This panel covers the lower right side of a scrubbing robot and runs back in a narrowing tail to the middle of the rear, where it meets its mirror image from the left side. From a datum on the floor in the centre plane (x to the rear, y to the right, z up), a steel side plate at y 238 offers M4 threads at x/z −95/464, −108/361 and 166/408, and a steel tongue inside the back offers one at y 11, z 554; the base covers end at z 229, the front shell near x −120, the upper panel begins along z 478 as far as x 188 and then climbs at 34°, and the rear door's arch runs from x 140 at the foot through 179/406 and 300/499. The styled surface lies at y 278 low down and 269 at z 460; it meets only knocks and wet cloths, and 2,000 are made a year.

A curved visible skin with fixing points behind it suits injection-moulded ABS. The wall is 3 mm throughout.

Three bosses reach in from the skin to the side plate. Each is 12.5 mm across with a well of 7.8 mm, so an M4 socket head sinks to a 3 mm seat at its foot and clamps plastic directly on steel. The boss walls are about 2.4 mm, thinner than the skin, which limits sink marks. Each well opens through the skin, so the wall only turns a corner there: the largest circle that fits in it is 3.2 mm, less than the 3.3 mm over a rib of 0.6 of the wall on a closed skin. Bosses and wells have slight draft.

The tail has nothing beside it to hold its end, so one screw through a 4.5 mm hole ties it to the tongue. Here the surface faces rearward and so lies almost along the sideways pull of the mould. The back therefore falls away from its middle by 1.5°, which lets the tail leave the steel.

Gaps are 1 mm to the front shell and to the left panel, 1 to 1.4 mm to the rear door, 1.7 to 2 mm to the upper panel and 2 mm to the base.

CAD program (build123d, mm):

```python
"""Lower flank right."""

import functools
import math
from collections import namedtuple
from build123d import *

X = Vector(1, 0, 0)
Y = Vector(0, 1, 0)
FAR = 700  # how far cutting bodies reach past the work


def sin(angle):
    return math.sin(math.radians(angle))


def cos(angle):
    return math.cos(math.radians(angle))


def tan(angle):
    return math.tan(math.radians(angle))


def side(y):
    """Sketch plane with (x, z), facing -y."""
    return Plane(origin=(0, y, 0), x_dir=X, z_dir=-Y)


def outline(points, radius=0):
    """A closed sketch through (u, v) or (u, v, corner radius)."""
    corners, edges = [], []
    for k, point in enumerate(points):
        before, here, after = (Vector(p[0], p[1]) for p in (points[k - 1], point, points[(k + 1) % len(points)]))
        r, a, b = point[2] if len(point) > 2 else radius, (before - here).normalized(), (after - here).normalized()
        half = a.get_angle(b) / 2
        cut = r / tan(half) if r else 0
        corners.append((here + a * cut, here + (a + b).normalized() * (r / sin(half) - r) if r else None, here + b * cut))
    for k, (start, middle, stop) in enumerate(corners):
        if middle is not None:
            edges.append(Edge.make_three_point_arc(start, middle, stop))
        if (corners[(k + 1) % len(corners)][0] - stop).length > 1e-6:
            edges.append(Edge.make_line(stop, corners[(k + 1) % len(corners)][0]))
    face = Face(Wire(edges))
    return face if face.normal_at().Z > 0 else -face


def slab(plane, sketch, depth, start=0):
    """The sketch extruded along the plane's normal."""
    return Solid.extrude(plane.offset(start) * sketch, plane.z_dir * depth)


def block(x0, x1, y0, y1, z0, z1):
    return Solid.make_box(abs(x1 - x0), abs(y1 - y0), abs(z1 - z0), Plane(origin=(min(x0, x1), min(y0, y1), min(z0, z1))))


def rod(at, way, d, length, draft=0):
    """A cylinder, or a cone that grows by the draft angle."""
    plane = Plane(origin=at, z_dir=way)
    return Solid.make_cone(d / 2, d / 2 + length * tan(draft), length, plane) if draft else Solid.make_cylinder(d / 2, length, plane)


def cut(*bodies):
    add(list(bodies), mode=Mode.SUBTRACT)


def across(sketch, y0, y1):
    """A sketch in (x, z), extruded from y0 to y1."""
    return slab(side(max(y0, y1)), sketch, abs(y1 - y0))


WALL = 3  # all shells
SEAM = 1  # gap between shells
WAIST_X, REAR_FULLNESS = 30, 3
PLAN_TAPER, REAR_RIDGE = 1, 1.5  # degrees of draft in the plan
BODY = [(220, -343, 393, 279, 5), (300, -342, 385, 278, 4.9), (380, -339, 376, 275, 4.8), (460, -334, 367, 270, 4.5), (540, -328, 360, 263, 4.2), (620, -320, 353, 255, 3.9),
        (700, -311, 344, 246, 3.6), (780, -301, 332, 236, 3.35), (860, -291, 318, 225, 3.2), (940, -280, 301, 213, 3.1), (1020, -268, 280, 200, 3), (1100, -255, 255, 186, 3)]
BODY_FOOT = 231
SEAM_LINE = [(-125, 180), (-121, 331), (-107, 479), (-78, 603), (-31, 743), (23, 866), (62, 941), (118, 1030), (180, 1120)]  # (x, z)
HEAD_LINE = [(-380, 590), (-315, 668), (-281, 702), (-168, 775), (-78, 821), (23, 866), (138, 904), (212, 922), (400, 950)]
FLANK_Z = 477
FLANK_LINE = [(-200, FLANK_Z), (188, FLANK_Z, 40), (460, 660)]
ARCH_LINE = [(138, 180), (142, 300), (154, 358), (179, 406), (212, 445), (249, 474), (300, 499), (460, 535)]
RING_POINTS = 48


def between(rows, at):
    """The row at that value of the first column, on a smooth curve through evenly spaced rows."""
    share = (at - rows[0][0]) / (rows[1][0] - rows[0][0])
    k = min(max(int(share), 0), len(rows) - 2)
    t, out = share - k, []
    for i in range(1, len(rows[0])):
        a, b = rows[k][i], rows[k + 1][i]
        p = (b - rows[k - 1][i]) / 2 if k else b - a
        q = (rows[k + 2][i] - a) / 2 if k + 2 < len(rows) else b - a
        out.append((1 + 2 * t) * (1 - t) ** 2 * a + t * (1 - t) ** 2 * p + t * t * (3 - 2 * t) * b + t * t * (t - 1) * q)
    return out


def plan(turn, z, nose, tail, half, nose_n, tail_n=REAR_FULLNESS):
    """A point of a plan section; turn runs from 0 at the tail once round."""
    c, s = cos(turn), sin(turn)
    n = nose_n if c < 0 else tail_n
    r = (abs(c) ** n + abs(s) ** n) ** (-1 / n)
    x = WAIST_X + r * c * (WAIST_X - nose if c < 0 else tail - WAIST_X)
    y = r * s * (half - tan(PLAN_TAPER) * (WAIST_X + 100 - x))
    return Vector(x + tan(REAR_RIDGE) * (half - abs(y)) * max(c, 0) ** 2, y, z)


def body_point(turn, z):
    return plan(turn, z, *between(BODY, z))


def normal(point, turn, v):
    return (point(turn + 0.1, v) - point(turn - 0.1, v)).cross(point(turn, v + 0.001) - point(turn, v - 0.001)).normalized()


@functools.cache
def ring_at(point, v):
    return [(point(t, v), normal(point, t, v)) for t in (360 * k / RING_POINTS for k in range(RING_POINTS))]


def lofted(point, levels, offset):
    """A solid through rings of the surface, moved outward by offset. The first and last ring are flat."""
    rings = []
    for v in levels:
        ring = [p + n * offset for p, n in ring_at(point, v)]
        if v in (levels[0], levels[-1]):
            level = sum(p.Z for p, _ in ring_at(point, v)) / RING_POINTS + offset * (v == levels[-1])
            ring = [Vector(p.X, p.Y, level) for p in ring]
        rings.append(Wire([Edge.make_spline([*ring, ring[0]], parameters=list(range(RING_POINTS + 1)))]))
    return Solid.make_loft(rings)


@functools.cache
def body_skin(offset=0):
    return lofted(body_point, range(180, 1001, 41), offset)


def beyond(line, corners, dx=0, dz=0):
    """All across the robot, what lies between a curve in (x, z) and the corners that close it."""
    curve = [Vector(x + dx, z + dz) for x, z in line]
    rim = [curve[-1], *(Vector(*c) for c in corners), curve[0]]
    return across(Face(Wire([Edge.make_spline(curve), *(Edge.make_line(a, b) for a, b in zip(rim, rim[1:]))])), -FAR, FAR)


def behind_seam():
    return beyond(SEAM_LINE, [(FAR, 1120), (FAR, 180)], dx=SEAM / 2)


def below_head_line():
    return beyond(HEAD_LINE, [(FAR, 950), (FAR, BODY_FOOT), (-FAR, BODY_FOOT), (-FAR, 590)], dz=-SEAM / 2)


def under_arch(gap):
    return beyond(ARCH_LINE, [(FAR, 535), (FAR, 180)], dx=gap, dz=-gap)


def above_flank_line(gap):
    return across(outline([*((p[0], p[1] + gap, *p[2:]) for p in FLANK_LINE), (460, 1100), (-200, 1100)]), -FAR, FAR)


def left_half():
    return block(-FAR, FAR, -FAR, -SEAM / 2, 0, 1200)


Moulding = namedtuple("Moulding", "outer room rims trims bosses windows drilled", defaults=((), (), (), ()))


def hollowed(outer, room):
    """The wall between two nested bodies that stand on one level."""
    outside, inside = (body.faces().sort_by(lambda face: face.bounding_box(optimal=False).max.Z) for body in (outer, room))
    return Solid(Shell([*outside[1:], *inside[1:], Face(outside[0].outer_wire(), [inside[0].outer_wire()])]))


def moulded(form):
    with BuildPart() as part:
        add(hollowed(form.outer, form.room))
        for keep in (*form.rims, *form.trims):
            add(keep, mode=Mode.INTERSECT)
        if form.bosses:
            add(list(form.bosses))
        if form.windows or form.drilled:
            cut(*form.windows, *(rod(*hole) for hole in form.drilled))
    return part.part


def boss(at, way, skin, d, length=90):
    """A drafted boss from its end face along way, into the middle of the wall."""
    return (rod(at, way, d, length, 0.7) & skin).solid()


def well(at, way, length=100, play=0.5):
    """The bore for an M4 socket screw at the foot of a boss."""
    return rod(Vector(at) + way * WALL, way, 7.3 + play, length, 0.55).fuse(rod(Vector(at) - way * 2, way, 4 + play, WALL + 3))


FRAME_LOW_Y = 238
FRAME_HIGH_Y = 176
LOWER_SCREWS = [(-95, 464), (-108, 361), (166, 408)]
BACK_SCREW_Y = 11
LOW_BACK, TONGUE_SCREWS = Plane(origin=body_point(0, 580), x_dir=Y, z_dir=normal(body_point, 0, 580)), {"lower": (BACK_SCREW_Y, -26), "upper": (BACK_SCREW_Y, 26)}


def flank_foot(x, z, hand=-1):
    return Vector(x, hand * (FRAME_HIGH_Y if z > 600 else FRAME_LOW_Y), z)


def flank_form(trims, screws, windows=(), drilled=()):
    return Moulding(body_skin(), body_skin(-WALL), [left_half()], [behind_seam(), below_head_line(), *trims],
                    bosses=[boss(flank_foot(*p), -Y, body_skin(-WALL / 2), 12.5) for p in screws], windows=[*(well(flank_foot(*p), -Y) for p in screws), *windows], drilled=drilled)


def back_hole(plane, y, height=0):
    return plane.from_local_coords((-y, height, 1)), -plane.z_dir, 4.5, 7


def lower_flank_form():
    return flank_form([block(-300, 450, -400, 50, 190, 1000).cut(above_flank_line(-SEAM), under_arch(-SEAM / 2))], LOWER_SCREWS, drilled=[back_hole(LOW_BACK, *TONGUE_SCREWS["lower"])])


@functools.cache
def make_lower_flank_left():
    return moulded(lower_flank_form())


part = make_lower_flank_left()

with BuildPart() as twin:
    add(part.mirror(Plane.XZ))

result = twin.part
```
